Design the piece that joins a castor to the bottom of a cart's corner post. The post is stainless square tube, 30 mm outside and 27 mm inside, with 2 mm outer corner radii. The castor has an M12 x 1.75 stem 25 mm long, standing on a flat head 80 mm across, and must be replaceable. Each corner carries up to 750 N, which the wheel's trail sets 25 mm off the stem's axis, and a blocked wheel can add 200 N sideways at the floor, 145 mm below the castor's seat. The welded frame goes through an acid polishing bath before the castors are fitted, so the post must stay sealed. Yearly need: 800.

A sideways knock of 200 N x 145 mm = 29 N·m tries to pry the castor off, so the plug needs a broad flat seat as well as a thread. Levered over half the 30 mm face, that is 1,930 N in the stem. The wheel's 750 N acts 10 mm beyond the face's edge and can add 500 N, which makes about 29 MPa on an M12's 84 mm².

The plug is 304 square bar, 40 mm long. The lowest 15 mm stays square and matches the post. Above it a 26.6 mm spigot is turned, 25 mm long, which centres in the 27 mm bore. The post lands on the shoulder and is welded there, 15 mm away from the castor's seat, so heat and dressing do not spoil that face.

Seat and thread are cut in one chucking, which keeps the stem square to the face. The thread is 28 mm deep for a 25 mm stem, and the drilling stops at 32, so the hole is blind and the post stays shut.

CAD program (OpenSCAD, mm):

```openscad
// Foot plug. Shuts the post and takes the castor's stem. Its seam is at the shoulder, away from the turned face that the castor bears on.

$fn = 96;

TUBE = 30;
CORNER = 2;
// the foot plug's square foot, its spigot in the post, and its whole length
FOOT_H = 15;
PLUG_D = 26.6;
PLUG_H = 40;
// blind M12
PLUG_CORE_D = 10.2;
PLUG_TAP_L = 28;
PLUG_DRILL_L = 32;
PLUG_SINK = 13;
EDGE = 0.4;  // chamfers
STEM_D = 12;
eps = 0.01;

module foot() {
    linear_extrude(FOOT_H)
        offset(r = CORNER)
            square(TUBE - 2 * CORNER, center = true);
}

module spigot() {
    rotate_extrude()
        polygon([
            [0, 0],
            [PLUG_D / 2, 0],
            [PLUG_D / 2, PLUG_H - 2 * EDGE],
            [PLUG_D / 2 - 2 * EDGE, PLUG_H],
            [0, PLUG_H]
        ]);
}

module stem_hole() {
    translate([0, 0, -eps]) {
        cylinder(d = STEM_D, h = PLUG_TAP_L + eps);  // M12
        cylinder(r1 = PLUG_SINK / 2 + eps, r2 = 0, h = PLUG_SINK / 2 + eps);
        cylinder(d = PLUG_CORE_D, h = PLUG_DRILL_L + eps);
    }
}

difference() {
    union() {
        foot();
        spigot();
    }
    stem_hole();
}
```
